This drum winds a 0.6 mm aramid cord that lifts a bow off its string: 9 mm of cord in no more than half a second, at a pull of about 1.1 N. It sits on a stepper's 5 mm shaft (15 rpm, 34 mN m), which stands 10 mm out from the motor's face with two flats, 3 mm across, on its last 6 mm; the cord runs in a plane 13 mm from that face, a 2 mm mounting plate covers the face round the shaft, and a frame lies 17 mm from it. Two 6 mm posts stand 19.2 mm from the shaft's axis, and five drums are made a year.

Speed sets the diameter. With a 26 mm groove root the cord's centre runs on 26.6 mm, so 15 rpm winds 21 mm/s and 9 mm takes 0.43 s. A 20 mm root would take 0.56 s, too slow. The pull available is 34 / 13.3 = 2.6 N, over twice the need.

The flanges rise to 31 mm, which keeps the cord in a groove 2 mm wide and 2.5 mm deep and still passes the posts by 0.7 mm.

The cord's plane lies beyond the shaft's end, so an 11 mm hub, 8 mm long, reaches back toward the motor and stops 1 mm short of the plate. An M3 set screw halfway along it lands on the middle of a flat. A 1.2 mm hole through the flanges, just outside the root, takes the cord's knot.

I turn the drum from aluminium, with groove and bore in one chucking so that they run true.

The model, in FreeCAD:

```python
"""Lift drum. z = 0 is the cord's plane; the motor's face lies at z = -13, on the hub's side."""

import FreeCAD as App
import Part
from FreeCAD import Vector

PLAY = 0.05  # running fit
EDGE = 0.3  # lead-in on every end and bore
DRUM_ROOT, DRUM_RIM, DRUM_W, DRUM_GROOVE, DRUM_HUB_D, DRUM_HUB_L, DRUM_BORE, DRUM_KNOT = 26, 31, 4, 2, 11, 8, 5, 1.2


def step_points(steps, start, way):
    """(r, z) along the steps of an outside (way 1) or a bore (way -1), with ends and outer corners broken."""
    points, z = [], start
    for k, (d, length) in enumerate(steps):
        before = steps[k - 1][0] if k else None
        after = steps[k + 1][0] if k + 1 < len(steps) else None
        for other, at, into in ((before, z, 1), (after, z + length, -1)):
            broken = other is None or way > 0 and d - other >= 2.5 * EDGE
            corner = [(d / 2 - way * EDGE, at), (d / 2, at + into * EDGE)] if broken else [(d / 2, at)]
            points += corner[::into]
        z += length
    return points


def half_section(outside, inside, start):
    points = step_points(outside, start, 1) + step_points(inside, start, -1)[::-1]
    points.append(points[0])
    return Part.Face(Part.makePolygon([Vector(r, 0, z) for r, z in points]))


# outside, inside, start: (diameter, length) steps up the axis
LIFT_DRUM = ([(DRUM_HUB_D, DRUM_HUB_L), (DRUM_RIM, DRUM_W)], [(DRUM_BORE + PLAY, DRUM_HUB_L + DRUM_W)], -DRUM_HUB_L - DRUM_W / 2)
DRUM_SCREW = -(DRUM_HUB_L + DRUM_W) / 2
DRUM_KNOT_R = DRUM_ROOT / 2 + DRUM_KNOT / 2 + 0.3

drum = half_section(*LIFT_DRUM).revolve(Vector(0, 0, 0), Vector(0, 0, 1), 360)

groove_base = Vector(0, 0, -DRUM_GROOVE / 2)
groove = Part.makeCylinder(DRUM_RIM, DRUM_GROOVE, groove_base).cut(
    Part.makeCylinder(DRUM_ROOT / 2, DRUM_GROOVE, groove_base)
)
drum = drum.cut(groove)

knot_hole = Part.makeCylinder(DRUM_KNOT / 2, 2 * DRUM_W, Vector(DRUM_KNOT_R, 0, -DRUM_W))
drum = drum.cut(knot_hole)

screw_hole = Part.makeCylinder(3 / 2, DRUM_HUB_D / 2, Vector(0, 0, DRUM_SCREW), Vector(0, 1, 0))
drum = drum.cut(screw_hole)

result = drum
Part.show(result)
```
